The customer's tool bolts to this plate, which a cylinder's rod pushes and pulls. Datum: centre of the front face, x right, y up.
- Rod: 8 mm, with a 7.25 mm end that butts on the back at the centre. M4 screw from the front, head 7 x 2.8 mm, tightened to 3 N m.
- Two 4 mm guide rods at (9, 9) and (-9, -9), each located from the back and held by an M2 screw, head 3.8 x 2 mm. No head may stand proud.
- Tooling: M3 at (4.95, 4.95) and (-4.95, -4.95); 3 mm holes at (-4.95, 4.95) and (4.95, -4.95).
- A 3 mm key must pass at (-9, 9) and (9, -9).
- The cylinder's front cover, 10.7 mm behind the datum, is cut from 29 mm square profile with three switch slots. A spanner must fit between.
- Load 1.1 kN either way; 10,000 a year.

The cover's profile already has the right outline, so the plate is a 6 mm slice of the same 6063-T6 section, and no second extrusion die is needed. It is drilled and counterbored on the mill, then anodised. At 6 mm it leaves 4.7 mm for the spanner.

The low head sits in an 8 mm counterbore, 2.9 mm deep, over a web of 3.1 mm. A pull of 1.1 kN shears that web round the head at 1,100 / (π × 7 × 3.1) = 16 MPa. Its root has a 0.4 mm radius, which the head clears.

Each guide rod sits in a 4.1 mm seat, 1.5 mm deep, with 2.4 mm of metal between it and the screw's counterbore. Two 6 mm holes pass the key.

At 3 N m the centre screw puts 3 / (0.2 × 0.004) = 3.75 kN on the 22.6 mm² under its head. That is 166 MPa, high for this alloy, so settling has to be tested.

The model, in FreeCAD:

```python
"""Yoke plate."""

import math
import FreeCAD as App
import Part
from FreeCAD import Vector

PLATE_T = 6
CORNER_PITCH = 18  # square on which the guide rods and the key holes lie
COVER_W = 29  # covers and plate come from one profile
SHOULDER_R = 10  # the sides curve in from the height of the corner holes
CORNER_R = 1
PLATE_BREAK = 0.1
SLOT_ANGLES = (0, 180, 270)
SLOT_MOUTH = 5.5
SLOT_W = 6.9
SLOT_FLOOR = 9.3
SLOT_LIP = 12.8
SLOT_FLOOR_R = 0.9
SLOT_ROOT_R = 0.4
SLOT_LIP_R = 0.25
SLOT_MOUTH_R = 0.4
M3 = (3, 0.5)
TOOL_CIRCLE = 14
DOWEL_D = 3
ACCESS_D = 6
CENTRE_BORE_D = 8
CENTRE_BORE_R = 0.4  # rounds the root of the web that carries the thrust
M4_CLEAR = 4.5
GUIDE_BORE_D = M4_CLEAR  # one drill makes both
HEAD_SUNK = 0.1
M2_CLEAR = 2.4
PILOT_D = 4.1  # seats of the guide rods
PILOT_DEPTH = 1.5
LOW_CAP_M4 = dict(d=4, length=10, head_d=7, head_h=2.8, key=3, socket=2, round_mouth=False)  # DIN 6912's head
CAP_M2 = dict(d=2, length=6, head_d=3.8, head_h=2, key=1.5, socket=1.1)  # ISO 4762
CORNER = CORNER_PITCH / 2
MOUNT_CORNERS = [(-CORNER, CORNER), (CORNER, -CORNER)]
GUIDE_CORNERS = [(CORNER, CORNER), (-CORNER, -CORNER)]
TOOL_XY = TOOL_CIRCLE / 2 * math.cos(math.radians(45))
DOWEL_HOLES = [(-TOOL_XY, TOOL_XY), (TOOL_XY, -TOOL_XY)]
TAPPED_HOLES = [(TOOL_XY, TOOL_XY), (-TOOL_XY, -TOOL_XY)]
CENTRE_BORE_DEPTH = LOW_CAP_M4["head_h"] + HEAD_SUNK
GUIDE_BORE_DEPTH = CAP_M2["head_h"] + HEAD_SUNK


def section(width, thickness):
    """The outline that the plate shares with the cylinder's front cover: a square with curved shoulders and three T-slots."""
    half = width / 2
    top = half - SHOULDER_R + math.sqrt(SHOULDER_R**2 - (half - CORNER) ** 2)
    mid_angle = math.asin((half - CORNER) / SHOULDER_R) / 2
    mid_x = half - SHOULDER_R + SHOULDER_R * math.cos(mid_angle)
    mid_y = CORNER + SHOULDER_R * math.sin(mid_angle)
    edges = []
    for side in (1, -1):
        a = Vector(side * top, -side * half, 0)
        b = Vector(side * half, -side * CORNER, 0)
        c = Vector(side * half, side * CORNER, 0)
        d = Vector(side * top, side * half, 0)
        e = Vector(-side * top, side * half, 0)
        edges += [
            Part.Arc(a, Vector(side * mid_x, -side * mid_y, 0), b).toShape(),
            Part.LineSegment(b, c).toShape(),
            Part.Arc(c, Vector(side * mid_x, side * mid_y, 0), d).toShape(),
            Part.LineSegment(d, e).toShape(),
        ]
    body = Part.Face(Part.Wire(edges)).extrude(Vector(0, 0, -thickness))

    for angle in SLOT_ANGLES:
        for length, across in ((SLOT_LIP - SLOT_FLOOR, SLOT_W), (half, SLOT_MOUTH)):
            slot = Part.makeBox(length, across, thickness + 2, Vector(SLOT_FLOOR, -across / 2, -thickness - 1))
            slot.rotate(Vector(0, 0, 0), Vector(0, 0, 1), angle)
            body = body.cut(slot)
    body = body.removeSplitter()

    for out, across, radius in ((half, 2 * top, CORNER_R),
                                (SLOT_FLOOR, SLOT_W, SLOT_FLOOR_R), (SLOT_LIP, SLOT_W, SLOT_ROOT_R),
                                (SLOT_LIP, SLOT_MOUTH, SLOT_LIP_R), (half, SLOT_MOUTH, SLOT_MOUTH_R)):
        corners = [e for e in body.Edges
                   if math.dist(sorted((abs(e.CenterOfMass.x), abs(e.CenterOfMass.y))), (across / 2, out)) < 1e-3]
        body = body.makeFillet(radius, corners)
    return body


def drill(diameter, points, depth=PLATE_T + 1):
    """Cylinders that cut holes from the top face down."""
    return [Part.makeCylinder(diameter / 2, depth + 1, Vector(x, y, -depth)) for x, y in points]


plate = section(COVER_W, PLATE_T)

plate = plate.cut(drill(CENTRE_BORE_D, [(0, 0)], CENTRE_BORE_DEPTH)[0])
plate = plate.cut(drill(M4_CLEAR, [(0, 0)])[0])
floor = [e for e in plate.Edges
         if isinstance(e.Curve, Part.Circle)
         and abs(e.Curve.Radius - CENTRE_BORE_D / 2) < 1e-3
         and abs(e.CenterOfMass.z + CENTRE_BORE_DEPTH) < 0.01]
plate = plate.makeFillet(CENTRE_BORE_R, floor)

holes = drill(GUIDE_BORE_D, GUIDE_CORNERS, GUIDE_BORE_DEPTH)
holes += drill(M2_CLEAR, GUIDE_CORNERS)
holes += drill(ACCESS_D, MOUNT_CORNERS)
holes += drill(DOWEL_D, DOWEL_HOLES)
holes += [Part.makeCylinder(PILOT_D / 2, 2 * PILOT_DEPTH, Vector(x, y, -PLATE_T - PILOT_DEPTH))
          for x, y in GUIDE_CORNERS]
for hole in holes:
    plate = plate.cut(hole)

rims = [e for e in plate.Edges
        if abs(e.CenterOfMass.z) < 1e-4 or abs(e.CenterOfMass.z + PLATE_T) < 1e-4]
plate = plate.makeChamfer(PLATE_BREAK, rims)

for hole in drill(M3[0], TAPPED_HOLES):
    plate = plate.cut(hole)

result = plate
Part.show(result)
```
